- Closes the underside of a micro servo's case. 200,000 a year; vibration, dust and damp air.
- Datum: middle of the joint with the case above, x toward the lead, z up.
- Case above: 20 x 8.3 mm outside, 0.6 mm walls, with a rebate 0.35 mm wide and 0.5 mm deep round its inner edge.
- The servo drops through a 20.3 x 8.6 mm opening. Nothing may reach below z = -8.5.
- Two 1 mm screws enter from below at (-9.05, -3.2) and (-2.4, 3.2). Their 1.6 x 0.55 mm heads seat at z = -6.15.
- Motor: 6 mm can at x = -6.325, lower end at z = -3.4. It must not drop.
- Circuit board: x = -2.8 to 9.25, y = ±3.35, underside at z = -4.4. Its corner at the second screw is cut away, where x is below -1.05 and y above 1.85. Posts press on its long edges at x = 0.3 and 7.7.
- Lead: three 0.75 mm cores side by side, soldered under the board at x = 4.2 in a bead 1 mm deep. Tugs must not reach the joints.

The board's height sets the depth: 4.4 mm down to its underside, 1.5 mm for the soldered lead and a 0.6 mm floor make 6.5 mm. The outline follows the case above and clears the opening by 0.15 mm a side. Walls are 0.6 mm thick, which in our moulds calls for nylon, so the piece is injection moulded in PA6.

A rim 0.3 mm thick and 0.4 mm high enters the rebate. One rib ends 0.1 mm under the motor and keeps it from dropping. The board rests on two ledges opposite the rear posts and on a cross rib at x = 6.2. A saddle in that rib leaves 0.65 mm under the board for the 0.75 mm cores, so it grips them before a tug reaches the solder. They leave through a notch 2.8 mm wide.

The screw heads sit in recesses 0.35 mm deep and stand 0.2 mm proud. The gate lies in a recess too, so that its pip stays off the base.

CAD program (CadQuery, mm):

```python
"""Bottom cover. The origin is the middle of its underside, 6.5 mm below the brief's datum; z is up."""

import math
import cadquery as cq

LENGTH, WIDTH, CORNER = 20, 8.3, 0.7
BOTTOM_H = 6.5
MIDDLE_H = 8
DRAFT = 0.5
EDGE = 0.25
BLEND = 0.15
WALL = 0.6
RIB = 0.5
INNER_R = 0.2
ROOM_R = 0.28
LEAD_IN = 0.1
RIM_H = 0.4
RIM_T = 0.3
NOTCH_W, NOTCH_L, NOTCH_H = 2.8, 1.1, 1.5
GATE_X, GATE_RECESS_D, GATE_RECESS_H, GATE_D = 0.3, 1.6, 0.2, 0.7
HEAD_H = 0.55
SCREW_X, SCREW_Y, SIDE_SCREW_X = 9.05, 3.2, -2.4
REAR_SCREW, SIDE_SCREW = (-SCREW_X, -SCREW_Y), (SIDE_SCREW_X, SCREW_Y)
LOWER_SCREWS = [REAR_SCREW, SIDE_SCREW]
SEAT_W, SEAT_H = 1.9, 0.35
CLEAR_D = 1.1
BOSS_R = 1.1
BASE_Z = HEAD_H - SEAT_H
MIDDLE_Z = BASE_Z + BOTTOM_H
DECK_Z = MIDDLE_Z + MIDDLE_H
STAGES = [
    (0.15, 11, 32),
    (0.15, 11, 41),
    (0.15, 11, 41),
    (0.2, 10, 29),
    (0.2, 13, 33),
]
CENTRES = [module * (pinion + wheel) / 2 for module, pinion, wheel in STAGES]
OUTPUT_X = 5.4
PIN_B_X = OUTPUT_X - CENTRES[4]
PIN_C_X = PIN_B_X - CENTRES[3]
MOTOR_X = PIN_C_X - CENTRES[0]
MOTOR_L = 10
MOTOR_DROP = 1.4
MOTOR_PLAY = 0.1
MOTOR_Z = DECK_Z - MOTOR_DROP
BOARD_Z = BASE_Z + WALL + 1.5
REAR_POST_X = 0.3
PINCH_X, PINCH_T, PINCH_GAP = 6.2, 0.6, 0.65


def drafted(outline, z, height, angle=DRAFT):
    """The outline, set at z and raised or sunk by height, narrowing as it goes."""
    return cq.Workplane("XY", origin=(0, 0, z)).placeSketch(outline).extrude(height, taper=angle)


def rib(x, y, length, width, z, height):
    """A drafted rib, length along X, that stands on z."""
    return cq.Workplane("XY", origin=(x, y, z)).rect(length, width).extrude(height, taper=DRAFT)


def rounded_rect(length, width, radius):
    return cq.Sketch().rect(length, width).vertices().fillet(radius)


def room_outline(inset):
    """The inside of the cover, less its screw bosses, which run into the nearest walls."""
    radius = BOSS_R + inset
    return (
        cq.Sketch()
        .rect(LENGTH - 2 * (WALL + inset), WIDTH - 2 * (WALL + inset))
        .push([(-SCREW_X - 1, -SCREW_Y - 1)])
        .face(rounded_rect(2 * radius + 2, 2 * radius + 2, radius), mode="s")
        .reset()
        .push([(SIDE_SCREW_X, SCREW_Y + 1)])
        .slot(2, 2 * radius, 90, mode="s")
        .reset()
        .vertices(">X or <X or >Y or <Y")
        .fillet(ROOM_R - inset)
    )


def lead_notch():
    return drafted(rounded_rect(2 * NOTCH_L, NOTCH_W, 0.3), 0, NOTCH_H, 3).translate((LENGTH / 2, 0, 0))


cover = drafted(rounded_rect(LENGTH, WIDTH, CORNER), BOTTOM_H, -BOTTOM_H).faces("<Z").edges().fillet(EDGE)

# Stepped rim, which enters the middle case
cover = cover.union(drafted(room_outline(-RIM_T), BOTTOM_H, RIM_H, 5))
cover = cover.cut(cq.Workplane("XY", origin=(0, 0, BOTTOM_H)).placeSketch(room_outline(0)).extrude(RIM_H))
cover = cover.cut(drafted(room_outline(0), BOTTOM_H, WALL - BOTTOM_H).faces("<Z").edges().fillet(INNER_R))

# A rib under the motor keeps it from dropping
across, floor, ledge = WIDTH - WALL, BASE_Z + WALL, BOARD_Z - BASE_Z
cover = cover.union(rib(MOTOR_X, 0, RIB, across, WALL, MOTOR_Z - MOTOR_L - MOTOR_PLAY - floor))

# Two ledges and a cross rib clamp the board against the middle case's posts; a saddle in the rib pinches the lead
for side in (-1, 1):
    cover = cover.union(rib(REAR_POST_X, side * (across / 2 - WALL), RIB, 2 * WALL, WALL, BOARD_Z - floor))
cover = cover.union(rib(PINCH_X, 0, PINCH_T, across, WALL, BOARD_Z - floor))
saddle_top = (NOTCH_W + PINCH_GAP) / 2
saddle_bottom = saddle_top - PINCH_GAP / math.tan(math.radians(60))
saddle = (
    cq.Workplane("YZ", origin=(PINCH_X, 0, ledge))
    .polyline([(-saddle_top, 0), (-saddle_bottom, -PINCH_GAP), (saddle_bottom, -PINCH_GAP), (saddle_top, 0)])
    .close()
    .extrude(PINCH_T, both=True)
)
cover = cover.cut(saddle)
cover = (
    cover.edges("|Y")
    .edges(
        cq.selectors.BoxSelector(
            (PINCH_X - PINCH_T, -1, ledge - PINCH_GAP - 0.01),
            (PINCH_X + PINCH_T, 1, ledge - PINCH_GAP + 0.01),
        )
    )
    .fillet(BLEND)
)

# Seats for the screw heads, open to the sides
side_seat = (
    cq.Workplane("XY")
    .center(SIDE_SCREW_X, SCREW_Y + SEAT_W / 2)
    .slot2D(2 * SEAT_W, SEAT_W, 90)
    .extrude(SEAT_H)
)
rear_seat = (
    cq.Workplane("XY")
    .center(-SCREW_X - SEAT_W / 2, -SCREW_Y - SEAT_W / 2)
    .rect(2 * SEAT_W, 2 * SEAT_W)
    .extrude(SEAT_H)
    .edges("|Z")
    .fillet(SEAT_W / 2)
)
cover = cover.cut(side_seat).cut(rear_seat)
cover = cover.cut(cq.Workplane("XY").pushPoints(LOWER_SCREWS).circle(CLEAR_D / 2).extrude(BOTTOM_H))
cover = cover.cut(lead_notch())

# The gate's pip lies in a recess, backed by a pad inside
pad = cq.Solid.makeCone(
    GATE_RECESS_D / 2 + 0.45, GATE_RECESS_D / 2 + 0.25, GATE_RECESS_H, cq.Vector(GATE_X, 0, WALL)
)
recess = cq.Solid.makeCone(
    GATE_RECESS_D / 2, GATE_RECESS_D / 2 - LEAD_IN, GATE_RECESS_H, cq.Vector(GATE_X, 0, 0)
)
pip = cq.Workplane("XY").center(GATE_X, 0).circle(GATE_D / 2).extrude(GATE_RECESS_H)
cover = cover.union(cq.Workplane(obj=pad)).cut(cq.Workplane(obj=recess)).union(pip)

result = cover
```
